A pool robot rests its tail on one free wheel that can't swivel, so in every turn the wheel is dragged sideways. We need its soft tread. Datum: the middle of the wheel on its axis, mm.

The axle is 49 above the floor. The hub is a drum 72 long, 48 across at one end and 46.5 at the other. It has six keys, 60° apart, 1.3 high, 3.6 wide at the large end and 2.1 at the small one. A bead with two sloping sides, 48.9 across, runs round it 3 from the large end. The housing leaves 51.5 in radius and 77.4 in width.

Loads: up to 71 N when the machine is set down tail first, and little in the water. It rolls at 12 m/min on tile, concrete and liner, which it must not mark. Chlorinated water. 20,000 a year.

Since the wheel has to slip sideways, the tread is a barrel. Its ribs reach 49 in radius at the crown and 43.5 at the ends, so only a narrow band in the middle touches a flat floor. TPE is soft enough for liners and can be injection moulded in one shot.

There are 24 ribs, about 4.5 high at the crown and 3.0 wide at the tip, drafted both ways from the crown, where the mould parts. The clearance to the housing is 2.5.

A solid ring from drum to ribs would be some 20 thick, slow to cool and likely to sink. Twelve holes through the full width leave spokes of about 5 to 7 mm instead, and let the tread give a little.

The bore is 0.3 smaller in radius than the drum, so it grips by stretch. Keyways and a groove for the bead are cut to match the hub, and the tread can neither turn nor walk off.

The model, in build123d:

```python
"""Tail tread. Ribs and holes are drafted both ways from the crown."""

from math import atan2, cos, radians, tan
from build123d import *

CUT = Mode.SUBTRACT
SIDES = (1, -1)
draft = 0.6
rear_r = 49
rear_w = 72
stretch = 0.3  # of the tread on the hub's drum, in radius
rear_ribs = 24
rear_holes = 12
rear_hub_r = 24


def cone(at, way, length, d0, d1=None):
    """A boss, peg or hole from at along way, d0 across at its start and d1 at its end."""
    plane = Plane(at, z_dir=way)
    return Solid.make_cylinder(d0 / 2, length, plane) if d1 in (None, d0) else Solid.make_cone(d0 / 2, d1 / 2, length, plane)


def spun(profile, plane=Plane.XY):
    """The (radius, height) outline, revolved about the plane's z."""
    return Solid.revolve(Face(Wire.make_polygon([plane.from_local_coords((r, 0, h)) for r, h in profile])), 360, Axis(plane.origin, plane.z_dir))


def outline(points, radius=0, inset=0, z=0):
    """A closed counter-clockwise outline at height z with round corners, moved in by inset."""
    corners, edges, count = [Vector(*p[:2], z) for p in points], [], len(points)
    ends = []
    for k, p in enumerate(corners):
        a, b = (p - corners[k - 1]).normalized(), (corners[(k + 1) % count] - p).normalized()
        turn = atan2(a.cross(b).Z, a.dot(b))
        inward, side = Vector(-a.Y - b.Y, a.X + b.X).normalized(), 1 if turn > 0 else -1
        r = points[k][2] if len(points[k]) > 2 else radius
        p, r = p + inward * (inset / cos(turn / 2)), r and max(r - side * inset, 0.3)
        back = r * tan(abs(turn) / 2)
        ends.append((p - a * back, p + inward * side * r * (1 / cos(turn / 2) - 1), p + b * back, r))
    for k, (start, middle, end, r) in enumerate(ends):
        if r:
            edges.append(Edge.make_three_point_arc(start, middle, end))
        edges.append(Edge.make_line(end, ends[(k + 1) % count][0]))
    return Wire(edges)


def drafted(points, z0, z1, angle=draft, radius=0, inset=0, plane=Plane.XY):
    """The outline raised from z0 to z1; it narrows toward z1 by angle a side."""
    low = outline(points, radius, inset, z0)
    if not angle:
        return plane * Solid.extrude(Face(low), (0, 0, z1 - z0))
    return plane * Solid.make_loft([low, outline(points, radius, inset + abs(z1 - z0) * tan(radians(angle)), z1)], ruled=True)


def oblong(x0, x1, y0, y1):
    x0, x1, y0, y1 = *sorted((x0, x1)), *sorted((y0, y1))
    return [(x0, y0), (x1, y0), (x1, y1), (x0, y1)]


def turns(shape, count, start=0):
    return [shape.rotate(Axis.Z, start + 360 * k / count) for k in range(count)]


UP = (0, 0, 1)


def rear_barrel(r, fall):
    half = rear_w / 2
    edges = [Edge.make_three_point_arc((r - fall, 0, -half), (r, 0, 0), (r - fall, 0, half)), *Wire.make_polygon([(r - fall, 0, half), (0, 0, half), (0, 0, -half), (r - fall, 0, -half)], close=False).edges()]
    return Solid.revolve(Face(Wire(edges)), 360, Axis.Z)


def rear_keys(grow=0):
    return turns(drafted(oblong(rear_hub_r - 2.5, rear_hub_r + 1.3 + grow, -1.8 - grow, 1.8 + grow), -rear_w / 2, rear_w / 2), 6, 15)


def rear_drum(grow=0):
    return cone((0, 0, -rear_w / 2), UP, rear_w, 2 * (rear_hub_r + grow), 2 * (rear_hub_r + grow) - 1.5)


bead_z = 3 - rear_w / 2


def rear_bead():
    """The tread is stretched over it, and can't walk off the hub's taper."""
    return spun([(rear_hub_r - 1, bead_z - 1), (rear_hub_r - 0.1, bead_z - 1), (rear_hub_r + 0.45, bead_z), (rear_hub_r - 0.1, bead_z + 2), (rear_hub_r - 1, bead_z + 2)])


rib, hole = [(40, -2.3), (rear_r + 1, -1.4), (rear_r + 1, 1.4), (40, 2.3)], [(27.4, -3.6, 3), (38.6, -7.2, 4.2), (38.6, 7.2, 4.2), (27.4, 3.6, 3)]
with BuildPart() as tread:
    add(rear_barrel(rear_r - 4.5, 3))
    add(turns(drafted(rib, 0, rear_w / 2, 1).fuse(drafted(rib, 0, -rear_w / 2, 1)) & rear_barrel(rear_r - 0.05, 5.5), rear_ribs))
    add([rear_drum(-stretch), rear_bead(), *rear_keys(0.05)], mode=CUT)
    for s in SIDES:
        add(turns(drafted(hole, 0, s * rear_w / 2, -1), rear_holes), mode=CUT)

result = tread.part
```
